- Closes the electronics roof of a rescue drone against rain and spray, IP45. 15,000 a year.
- Datum: aircraft's middle; x toward the tail, z up from the ground, mm.
- Tray rim at z 410. Corners (x, ±y): (-134.8, 47), (-97, 60.6), (-82, 60.6), (-76, 68), (103, 68), (117, 54), with radii of 6, 5, 3, 4, 6 and 6 in that order. On it lies a foam seal 3 wide and 1.5 thick, to be squeezed to 1.
- Tray bosses for 2.2 mm thread-forming screws, 6.5 long, 4.2 head: tops at z 397; (-106, ±34), (-52, ±44), (92, ±46).
- Electronics below reach z 414.1, at a heat sink from x -22 to 18 and y -20 to 20. It ends well forward of the camera board, which hangs lower.
- Carries an upward camera board: 12.5 lenses at (68, ±40), 10 rangers at (79, ±6.2), screws at (79, ±20). Lenses stand 8.6 above the board.
- Also carries, on y 0: a 14.5 beacon at x -52, a 12 push button at x -108, and a 7 x 13 service opening at x 42, which a silicone cap closes.

The cover must press evenly on a soft seal and hold cameras, beacon and button in one skin. I mould it in PC-ABS with 1.8 mm walls.

Its rim starts at z 411, which leaves the seal its 1 mm. It stands upright for 1.5 mm, then slopes to a smaller crown at z 422. The slope sheds water and lets the part leave the mould. The inner face at 420.2 clears the electronics by 6 mm.

The tray's bosses lie 14 mm below the rim. Six hollow wells reach down to them, each with a 1.4 mm floor under the screw head, so the short screws still bite. The wells taper by 1° a side and keep 5 mm at the bottom for the 4.2 mm heads.

Two bosses hang 6 mm from the ceiling for the camera board. This brings the lenses 0.8 mm above the crown, clear of the skin's edge. Their holes are 0.5 mm larger than the lenses.

The foam seals only the rim. The six screw wells, and the 0.25 mm gaps round lenses and rangers, open into the roof inside it. As drawn, the cover therefore misses IP45: sealant, which is not drawn, must cover the screw heads and fill those gaps at assembly.

The part in FreeCAD (millimetres):

```python
"""Top cover."""

import math
import FreeCAD as App
import Part
from FreeCAD import Vector

SIDES = (-1, 1)  # the nose points to -x; side -1 is the left
DRAFT = 1
BOND = 0.1  # glue line, a side
SMALL_PILOT, SMALL_CLEAR, SMALL_BOSS = 1.75, 2.5, 5  # for 2.2 thread-forming screws
WELL_D, WELL_WALL = 5.8, 1.4  # screw wells in the covers
EAVES_Z = 411
TOP_Z = 422
COVER_WALL = 1.8
LOFT_Z = TOP_Z - COVER_WALL
BEACON_D = 14.5
TOP_CAP_X = 42
PORT_WINDOW = (7, 13)
ROOF = [(-134.8, 47, 6), (-97, 60.6, 5), (-82, 60.6, 3), (-76, 68, 4), (103, 68, 6), (117, 54, 6)]
ROOF_CROWN = [(-122, 37, 6), (-94, 48, 5), (-78, 48, 3), (-71, 55, 4), (96, 55, 6), (104, 47, 6)]
ROOF_SCREWS, ROOF_BOSS_Z = [(-106, 34), (-52, 44), (92, 46)], 397
TOP_BEACON_X, BUTTON_X, BUTTON_D = -52, -108, 12
EYE_D = 12.5
RANGER_D = 10
RANGER_PITCH = 12.4
BAR_T = 6
FLAT_BASE = 80
RANGER_OFFSET = 11
TOP_BAR_X = 68
BAR_SCREW = 20
WINDOW_PLAY = 0.25


def outline(corners, inset=0.0, z=0.0):
    """A wire from corners (x, y, radius), with every side moved in by inset."""
    points = [Vector(x, y, z) for x, y, _ in corners]
    sense = math.copysign(1, sum(a.x * b.y - a.y * b.x for a, b in zip(points, points[1:] + points[:1])))
    bends = []
    for k, point in enumerate(points):
        come = (point - points[k - 1]).normalize()
        go = (points[(k + 1) % len(points)] - point).normalize()
        corner = point + Vector(0, 0, sense).cross(come + go) * (inset / (1 + come.dot(go)))
        turn = sense * math.atan2(come.cross(go).z, come.dot(go))
        radius = max(corners[k][2] - inset * math.copysign(1, turn), 0.4)
        reach = radius * math.tan(abs(turn) / 2)
        middle = corner + (go - come).normalize() * (radius / math.cos(turn / 2) - radius)
        bends.append((corner - come * reach, middle, corner + go * reach))
    edges = []
    for (start, middle, end), (following, _, _) in zip(bends, bends[1:] + bends[:1]):
        edges.append(Part.Arc(start, middle, end).toShape())
        edges.append(Part.LineSegment(end, following).toShape())
    return Part.Wire(edges)


def whole(half):
    """Corners or points of the right half, and their mirror images."""
    return [*half, *[(p[0], -p[1], *p[2:]) for p in reversed(half)]]


def centred(length, width, radius, x=0, y=0):
    x0, x1, y0, y1 = x - length / 2, x + length / 2, y - width / 2, y + width / 2
    return [(x0, y0, radius), (x1, y0, radius), (x1, y1, radius), (x0, y1, radius)]


def tiers(levels):
    """A ruled loft through levels (z, inset, plan)."""
    return Part.makeLoft([outline(plan, inset, z) for z, inset, plan in levels], True, True)


def pegs(points, d, z0, z1, draft=DRAFT):
    """Round bosses, d across at z0 and narrowing toward z1."""
    height = abs(z1 - z0)
    way = Vector(0, 0, math.copysign(1, z1 - z0))
    if not draft:
        return [Part.makeCylinder(d / 2, height, Vector(x, y, z0), way) for x, y in points]
    tip = d / 2 - height * math.tan(math.radians(draft))
    return [Part.makeCone(d / 2, tip, height, Vector(x, y, z0), way) for x, y in points]


def holes(points, d, z0, z1, draft=0):
    return pegs(points, d, z0, z1, draft)


def top_levels(wall):
    return [
        (EAVES_Z, wall, whole(ROOF)),
        (EAVES_Z + 1.5 - wall * 0.4, wall + 0.2, whole(ROOF)),
        (TOP_Z - wall, wall * 0.3, whole(ROOF_CROWN)),
    ]


cover = tiers(top_levels(0)).cut(tiers(top_levels(COVER_WALL)))
posts, cuts = [], []

# Hollow posts from the cover's face in to the bosses that take its screws
wells = whole(ROOF_SCREWS)
posts += pegs(wells, WELL_D + 2 * WELL_WALL, TOP_Z - 1, ROOF_BOSS_Z)
cuts += holes(wells, WELL_D, TOP_Z, ROOF_BOSS_Z + WELL_WALL, DRAFT)
cuts += holes(wells, SMALL_CLEAR, TOP_Z, ROOF_BOSS_Z)

# Screw bosses for the vision bar
bar_screws = [(TOP_BAR_X + RANGER_OFFSET, side * BAR_SCREW) for side in SIDES]
boss_end = LOFT_Z - BAR_T
posts += pegs(bar_screws, SMALL_BOSS, LOFT_Z + 0.5, boss_end)
cuts += holes(bar_screws, SMALL_PILOT, boss_end, boss_end + 5.8)

# Windows for the lenses and rangers on the vision bar
eyes = [(TOP_BAR_X, side * FLAT_BASE / 2) for side in SIDES]
rangers = [(TOP_BAR_X + RANGER_OFFSET, side * RANGER_PITCH / 2) for side in SIDES]
for d, points in [(EYE_D, eyes), (RANGER_D, rangers)]:
    cuts += holes(points, d + 2 * WINDOW_PLAY, LOFT_Z - 0.2, LOFT_Z + 4)

# Beacon, button and port
cuts += holes([(TOP_BEACON_X, 0)], BEACON_D + 2 * BOND, LOFT_Z, TOP_Z)
cuts += holes([(BUTTON_X, 0)], BUTTON_D + 2 * BOND, LOFT_Z, TOP_Z)
port = Part.Face(outline(centred(*PORT_WINDOW, 2, x=TOP_CAP_X), 0, LOFT_Z))
cuts.append(port.extrude(Vector(0, 0, TOP_Z - LOFT_Z)))

result = cover.fuse(posts).cut(cuts)
Part.show(result)
```
